Wires leave a robot joint through the mouth of a metal tube and bend off sideways. This part protects them at that edge. Datum: the tube's end face and axis.

- The tube is aluminium and has a 17 mm bore. At its mouth the bore is widened to 20 mm, 5.3 mm deep.
- The tube is 23.8 mm across outside; the part may not stand out beyond that, nor more than 2 mm in front of the end face.
- Five loose wires with PTFE insulation pass through. They are held 151 mm away, behind the joint, and twist by up to 360° either way as it turns.
- Free passage of at least 16 mm.
- No wire may touch a metal edge at the mouth.
- Stays in place without care for the joint's life, 0 to 50 °C.
- 1,800 a year.

PTFE insulation is soft, and the wires rub at this mouth with every turn of the joint. I choose acetal, which is slippery and turns cleanly from rod.

The bore is 16.6 mm, 0.4 mm less than the tube's, so the wires lie on plastic and not on the step behind it. Toward the mouth it opens in two slopes to 19.6 mm over the last 2 mm, which gives the wires an easy edge to bend over.

A shank of 20.08 mm is pressed into the 20 mm seat. A chamfer starts it straight. The 0.08 mm of interference alone doesn't hold it for the joint's life. At 50 °C it grows to 0.13 mm, and acetal creeps, so in time about half of that is lost. Cooled to 0 °C, the shank shrinks 0.09 mm more than the aluminium seat: it is then some 0.02 mm loose, and a plain bush could slide out and bare the metal edge. So the shank has a raised ring 20.5 mm across and 1 mm wide, its middle 3 mm behind the rim, sloped on the side that enters first and square on the other. The seat squeezes the ring by 2.4% on its way in, which acetal bears, and it then snaps into a groove. I ask the tube's designer for this groove in the seat, 20.8 mm across and 1.4 mm wide at the same depth; it leaves 1.5 mm of the tube's wall. Even when the shank is loose, the ring reaches about 0.2 mm into the groove all round. The bush can then move out by 0.2 mm, and stands 1.7 mm in front of the tube's end, within the 2 mm allowed. The shank is 5 mm long in a 5.3 mm seat, so the rim always lands first. That rim is 22.4 mm across and 1.5 mm thick. It covers the inner edge of the tube's end and stays inside the tube's outline.

CAD program (CadQuery, mm):

```python
"""Large cable bush. The tube's end face lies at z = -78.5, and the mouth faces -z; the axis is z."""

import cadquery as cq

SHRUNK = 0.02
LEAD = 0.5  # lead-in chamfer
BUSH_L = 5
BUSH_RIM = 1.5
BUSH_WALL = 1.5
BUSH_SNAP = 0.25  # the snap ring stands so far over the tube's seat, on the radius
BUSH_SNAP_W = 1
BUSH_SNAP_TOP = 0.4  # the flat of its crest; the rest of its width is the slope
BUSH_SNAP_IN = 3  # from the rim to its middle


class JointSize:
    """A joint's sizes. Its frame: z from the output to the cap, x along the side branch, origin where the two meet."""


LARGE = JointSize()
LARGE.tube_r, LARGE.tube_bore, LARGE.tube_mouth = 10, 8.5, -80  # cable tube


def cable_bush_profile(j):
    """The wires turn off over its mouth, clear of the metal. Its ring snaps into a groove in the tube's seat."""
    bore, seat, rim = j.tube_bore - 0.2, j.tube_bore + BUSH_WALL + 2 * SHRUNK, j.tube_mouth + BUSH_RIM
    snap, catch = j.tube_bore + BUSH_WALL + BUSH_SNAP, rim + BUSH_SNAP_IN - BUSH_SNAP_W / 2  # the ring's crest, and its square side
    return [
        (bore, j.tube_mouth + 2),
        (bore + 0.5, j.tube_mouth + 0.6),
        (bore + 1.5, j.tube_mouth),
        (j.tube_r + 1.2 - LEAD, j.tube_mouth),
        (j.tube_r + 1.2, j.tube_mouth + LEAD),
        (j.tube_r + 1.2, rim),
        (seat, rim),
        (seat, catch),
        (snap, catch),
        (snap, catch + BUSH_SNAP_TOP),
        (seat, catch + BUSH_SNAP_W),
        (seat, rim + BUSH_L - LEAD),
        (seat - LEAD, rim + BUSH_L),
        (bore + 0.3, rim + BUSH_L),
        (bore, rim + BUSH_L - 0.3),
    ]


result = (
    cq.Workplane("XZ")
    .polyline(cable_bush_profile(LARGE))
    .close()
    .revolve(360, (0, 0, 0), (0, 1, 0))
)
```
